A hypoid ring gear is bolted to the hub that tilts a robot's wrist. Its distance from the pinion sets the backlash and differs with every gear set, so a part between gear and hub has to make up the difference.

All sizes are from the hub's axis:

- Pilot on the hub: 48 mm diameter.
- The gear's back is 76 mm across. It also clamps a bearing's inner ring of 70 mm bore, level with the hub's face.
- The face of the bearing's fixed outer ring starts at 83.6 mm diameter.
- Twelve M4 screws on a 58 mm circle, the first at 15 degrees; a 4 mm drive pin on the same circle at 90 degrees.
- Peak torque is 170 N m, taken by pin and screws.
- Works in oil. 1,500 wrists a year, each fitted by gauge; nominal gap 0.5 mm.

Backlash is set by choosing a thickness at assembly, so this is a flat ring stocked in graded thicknesses, 0.5 mm being the nominal one. Grinding each gear's back to suit would add a grinding step to every wrist, and a cut too deep couldn't be undone.

The outside is 76 mm, like the gear's back. That carries the clamping force 3 mm out over the bearing's inner ring and stays 3.8 mm clear of the fixed outer ring's face. The 48.5 mm bore passes the pilot without centring on it; the gear does that itself.

Twelve screw holes and the pin hole are all 4.5 mm. The narrowest web, between bore and holes, is 2.5 mm, enough for a piece that is only squeezed.

Cold-rolled DC01 strip comes in even gauges, and a laser cuts ring and holes in one go without a tool for each thickness. In oil it needs no plating.

The model, in build123d:

```python
"""J5 ring shim. Sets the backlash of the ring gear."""

import math
from collections import namedtuple
from build123d import *

CENTRE = (0, 0)
SHIM = 0.5
CLEAR = {3: 3.4, 4: 4.5, 5: 5.5, 6: 6.6, 8: 9, 10: 11, 12: 13.5}
Bolts = namedtuple("Bolts", "m places")


def polar(radius, angle, about=CENTRE):
    return about[0] + radius * math.cos(math.radians(angle)), about[1] + radius * math.sin(math.radians(angle))


def circle_of(count, pcd, about=CENTRE, first=None):
    """Evenly spaced places, which straddle the u axis unless the first angle is given."""
    return [polar(pcd / 2, (180 / count if first is None else first) + k * 360 / count, about) for k in range(count)]


def disc(d, at=CENTRE):
    return [(*at, d / 2)]


DRIVE_PIN = 4
J5_RING_PCD = 58
J5_RING_BOLTS = Bolts(4, circle_of(12, J5_RING_PCD))
J5_RING_PILOT = 48
J5_RING_PIN = polar(J5_RING_PCD / 2, 90)


def spot(side, level, at=CENTRE):
    u, v = at
    return Vector({"X": (level, u, v), "Y": (u, level, v), "Z": (u, v, level)}[side[-1]])


def sign(side):
    return -1 if side[0] == "-" else 1


def on(side, level, at=CENTRE, turn=0):
    """A place on a face: z points out of it, and x lies at the angle turn from u toward v."""
    return Plane(spot(side, level, at), spot(side, 0, polar(1, turn)), spot(side, sign(side))).location


def arcs(outline):
    """Start, middle and end of the arc that each circle gives to an outline."""
    normals = [math.degrees(math.atan2(b[1] - a[1], b[0] - a[0]) - math.acos((a[2] - b[2]) / math.dist(a[:2], b[:2])))
               for a, b in zip(outline, outline[1:] + outline[:1])]
    for (u, v, r), start, end in zip(outline, normals[-1:] + normals[:-1], normals):
        swept = (end - start) % 360 if r > 0 else -((start - end) % 360)
        yield [polar(r, start + swept * part, (u, v)) for part in (0, 0.5, 1)]


def sketch(outline, side="Z", level=0):
    if len(outline) == 1:
        return Face(Wire.make_circle(outline[0][2], Plane(on(side[-1], level, outline[0][:2]))))
    bends = [[spot(side, level, p) for p in arc] for arc in arcs(outline)]
    return Face(Wire([edge for a, b in zip(bends, bends[1:] + bends[:1]) for edge in (Edge.make_three_point_arc(*a), Edge.make_line(a[2], b[0]))]))


def prism(outline, axis, start, end, mode=Mode.ADD):
    return extrude(sketch(outline, axis, start), end - start, dir=spot(axis, 1), mode=mode)


def flat_piece(outline, thick, *bolt_sets):
    """A piece cut from sheet, with clearance holes."""
    with BuildPart() as piece:
        with BuildSketch():
            add(sketch(outline))
            for bolts in bolt_sets:
                with Locations(bolts.places):
                    Circle(CLEAR[bolts.m] / 2, mode=Mode.SUBTRACT)
        extrude(amount=thick)
    return piece.part


def ring_shim(outer, bore, *bolt_sets):
    """A ring of shim strip, stocked in graded thicknesses"""
    with BuildPart() as shim:
        add(flat_piece(disc(outer), SHIM, *bolt_sets))
        prism(disc(bore), "Z", 0, SHIM, Mode.SUBTRACT)
    return shim.part


result = ring_shim(76, J5_RING_PILOT + 0.5, J5_RING_BOLTS, Bolts(DRIVE_PIN, [J5_RING_PIN]))
```
